This panel closes the front of an electrophoresis supply and holds its sockets, keys and display. Millimetres from the front face's centre; depths run rearwards.
- Shells, 200 wide, corner radii 28: rim edges at heights ±28.5, falling on a 105 radius beyond x = ±48; slots behind them span depths 1.4–3.1. The middle 82 steps back 3.
- Side bands end at depth 24.6.
- Eight sockets, x ±53.975 and ±73.025, height ±8.75: hexagonal foot, 7 across flats, depths 24.2–28.2; 4.8 neck to 30.2. Shrouded plugs need 8.4 holes and push 20 N; nuts twist the feet.
- Control board: depth 19.1, 2.9 thread-forming screws at (±43.5, 20), (±36, −24), (0, −24).
- Key film: 79.5×54.5×0.3, flush; flexes over 75×15 at height −14.3; six stems, 3.5 across and 12.6 apart.
- Window: 67.5×27.5×1 behind the film, height 9.2; view 56×16.5. Lamp: 3 across, 25.2 right, 9.6 down.
- 300 V behind; wiped with water and ethanol.
- 4,000 a year.

With 300 V behind it, the panel has to insulate and resist fire, so I mould it in flame-retardant ABS. Wells, bosses and openings all run in the plugs' direction; the mould opens that way and needs no slides.

Tongues 1.2 mm thick and 3 mm high enter the 1.7 mm slots behind the rims. Closing the shells traps the panel without screws.

Each well opens with an 11 mm cone that guides the plug, then narrows to 8.4 mm. At its end a hexagonal pocket, 7.2 mm across flats, takes the nut's torque without a press fit in plastic that creeps. The foot bears on about 21 mm² of the 2 mm floor: 20 / 21 = 1 MPa.

The film lies in a 0.3 mm recess. Under the keys a relief 1 mm deeper leaves it unglued and free to flex. The window has its own 1 mm rebate. Five bosses set the control board's depth.

The part in CadQuery (millimetres):

```python
"""Front panel. The origin is the middle of the case, at the seam's height and 144 behind the front face's centre. The front faces +y, so right as seen from the front is -x."""

import math
import cadquery as cq

WIDTH = 200
DEPTH = 290
REAR_R, FRONT_R, BAY, BAY_DEPTH = 22, 28, 41, 3
EDGE, RIM, CROWN_FLAT, CROWN_R = 28.5, 10, 48, 105
GAP = 0.1
DRAFT = 0.6
TOP = EDGE + RIM
BOSS_D = 5.8
PILOT = 2.2
BELT_FRONT, BELT_SIDE, BELT_HOLLOW = 1, 1.4, 1
TONGUE_OUT = 2.6
TONGUE_IN = 3.8
TONGUE_H = 3
BAND_FRONT = 119.5
FACE = DEPTH / 2 - BELT_FRONT
BAY_FACE, BAY_BACK = FACE - BAY_DEPTH, DEPTH / 2 - BAY_DEPTH - TONGUE_IN
JACK_X, JACK_PITCH, JACK_ROWS = 63.5, 19.05, 17.5
JACK_COLUMNS = [s * JACK_X + k * JACK_PITCH / 2 for s in (1, -1) for k in (1, -1)]  # minus, plus, minus, plus
JACKS = [(x, z * JACK_ROWS / 2) for x in JACK_COLUMNS for z in (1, -1)]
WELL_D = 8.4
WELL_MOUTH = 11
BORE_DEPTH = 19
TUBE_D = 4.8
HEX_FLATS = 7
HEX_H = 4
SLEEVE_LIP, SLEEVE_SUNK = 3, 2.2  # the well's cone centres a plug before it meets the sleeve
TUBE_L, WELL_FLOOR = HEX_H + BORE_DEPTH, 2
WELL_DEPTH = TUBE_L + SLEEVE_LIP + SLEEVE_SUNK
WELL_BACK = FACE - WELL_DEPTH - WELL_FLOOR
OVERLAY, FILM, FILM_R = (79.5, 54.5), 0.3, 1.5
KEY_PITCH = 12.6
KEY_Z = -14.3
KEY_RISE = 0.4
KEY_GAP = 0.2
STEM_HOLE = 5
KEY_RELIEF, KEY_RELIEF_DEPTH = (75, 15), 1  # the film spans it unglued, and so gives way at about 5 N/mm
KEYS = [((2.5 - k) * KEY_PITCH, KEY_Z) for k in range(6)]  # up, down, mode, constant, start, stop
LAMP = (-2 * KEY_PITCH, -9.6)
LAMP_HOLE = 3.6
LCD_Z = 9.2
LCD_VIEW = (56, 16.5)
PANE, PANE_T, PANE_R = (67.5, 27.5), 1, 2
FILM_Y, SWITCH_H = BAY_FACE - FILM, 16
CONTROL_Y = FILM_Y + KEY_RISE - KEY_GAP - SWITCH_H
CONTROL_HOLES = [(-43.5, 20), (43.5, 20), (-36, -24), (0, -24), (36, -24)]


def tan(degrees):
    return math.tan(math.radians(degrees))


def edge_at(x):
    """Height of a rim's edge above the seam."""
    return EDGE - CROWN_R + math.sqrt(CROWN_R**2 - max(abs(x) - CROWN_FLAT, 0) ** 2)


SIDE_EDGE = edge_at(WIDTH / 2)


def pegs(places, d, start, end, angle=DRAFT):
    """Bosses or cored holes along y, d across at start and wider toward end."""
    height = abs(end - start)
    cone = cq.Solid.makeCone(
        d / 2, d / 2 + height * tan(angle), height, cq.Vector(0, 0, -start), cq.Vector(0, 0, start - end)
    )
    return cq.Workplane("XZ").pushPoints(places).eachpoint(lambda loc: cone.moved(loc), True)


def outline(side, end, inset, z=0):
    """The case's plan, drawn in at the sides and ends, with corners and bay to suit the inset."""
    x, y, bay = WIDTH / 2 - side, DEPTH / 2 - end, BAY + 0.4 * inset
    rear, front = REAR_R - inset, FRONT_R - inset
    return (
        cq.Workplane("XY", origin=(0, 0, z))
        .moveTo(-bay, y - BAY_DEPTH)
        .lineTo(bay, y - BAY_DEPTH)
        .lineTo(bay + BAY_DEPTH, y)
        .lineTo(x - front, y)
        .tangentArcPoint((x, y - front), relative=False)
        .lineTo(x, rear - y)
        .tangentArcPoint((x - rear, -y), relative=False)
        .lineTo(rear - x, -y)
        .tangentArcPoint((-x, rear - y), relative=False)
        .lineTo(-x, y - front)
        .tangentArcPoint((front - x, y), relative=False)
        .lineTo(-bay - BAY_DEPTH, y)
        .close()
    )


def barrel(height):
    """The crowned section of the case, so much beyond the rims' edges, along the whole depth."""
    reach = WIDTH / 2 + 6
    middle = (CROWN_FLAT + reach) / 2
    top, mid, low = EDGE + height, edge_at(middle) + height, edge_at(reach) + height
    return (
        cq.Workplane("XZ")
        .moveTo(-CROWN_FLAT, top)
        .lineTo(CROWN_FLAT, top)
        .threePointArc((middle, mid), (reach, low))
        .lineTo(reach, -low)
        .threePointArc((middle, -mid), (CROWN_FLAT, -top))
        .lineTo(-CROWN_FLAT, -top)
        .threePointArc((-middle, -mid), (-reach, -low))
        .lineTo(-reach, low)
        .threePointArc((-middle, mid), (-CROWN_FLAT, top))
        .close()
        .extrude(DEPTH, both=True)
    )


def belt():
    """The dark belt as a solid: hollow-faced at the sides, with a tongue behind each rim."""
    tongues = outline(*[TONGUE_OUT] * 3).extrude(TOP, both=True).intersect(barrel(TONGUE_H))
    sections = [
        outline(BELT_SIDE - BELT_HOLLOW * (z / SIDE_EDGE) ** 2, BELT_FRONT, BELT_FRONT, z).val()
        for z in (-EDGE, 0, EDGE)
    ]
    body = cq.Workplane(obj=cq.Solid.makeLoft(sections))
    return body.intersect(barrel(-GAP)).union(tongues)


room = (
    outline(*[TONGUE_IN] * 3)
    .extrude(TOP, both=True)
    .cut(pegs(JACKS, WELL_D + 3, WELL_BACK, FACE))
    .cut(pegs(CONTROL_HOLES, BOSS_D, CONTROL_Y, FACE))
)

front = cq.Workplane("XZ", origin=(0, BAND_FRONT + GAP, 0)).rect(2 * WIDTH, 4 * TOP).extrude(-DEPTH)
panel = belt().intersect(front).cut(room)

# jack wells
well_end = FACE - WELL_DEPTH + HEX_H
hexagons = (
    cq.Workplane("XZ", origin=(0, well_end, 0))
    .pushPoints(JACKS)
    .polygon(6, (HEX_FLATS + 2 * GAP) / math.cos(math.radians(30)))
    .extrude(HEX_H, taper=1)
)
bores = cq.Workplane("XZ").pushPoints(JACKS).circle(TUBE_D / 2 + GAP).extrude(-DEPTH)
panel = (
    panel.union(pegs(JACKS, WELL_D + 3, WELL_BACK, BAND_FRONT + 1))  # the wells' floors lie behind the panel's ends
    .cut(pegs(JACKS, WELL_D, well_end, FACE + 1))
    .cut(hexagons)
    .cut(pegs(JACKS, WELL_D, FACE - (WELL_MOUTH - WELL_D) / 2 / tan(30), FACE + 1, 30))
    .cut(bores)
    .cut(pegs(CONTROL_HOLES, PILOT, BAY_BACK, CONTROL_Y))
)


def pocket(width, height, radius, z, depth):
    """A rounded rectangle sunk from the film's plane, or raised from it if the depth is negative."""
    return (
        cq.Workplane("XZ", origin=(0, FILM_Y, z))
        .rect(width, height)
        .extrude(depth)
        .edges("|Y")
        .fillet(radius)
    )


# overlay, display, keys and lamp
panel = (
    panel.cut(pocket(OVERLAY[0] + 0.4, OVERLAY[1] + 0.4, FILM_R, 0, -1))
    .cut(pocket(PANE[0] + 0.4, PANE[1] + 0.4, PANE_R, LCD_Z, PANE_T))
    .cut(pocket(*KEY_RELIEF, 2, KEY_Z, KEY_RELIEF_DEPTH))
    .cut(pocket(*LCD_VIEW, 1.5, LCD_Z, 4))
    .cut(cq.Workplane("XZ", origin=(0, FILM_Y, 0)).pushPoints(KEYS).circle(STEM_HOLE / 2).extrude(4))
    .cut(cq.Workplane("XZ", origin=(0, FILM_Y, 0)).pushPoints([LAMP]).circle(LAMP_HOLE / 2).extrude(4))
)

result = panel
```
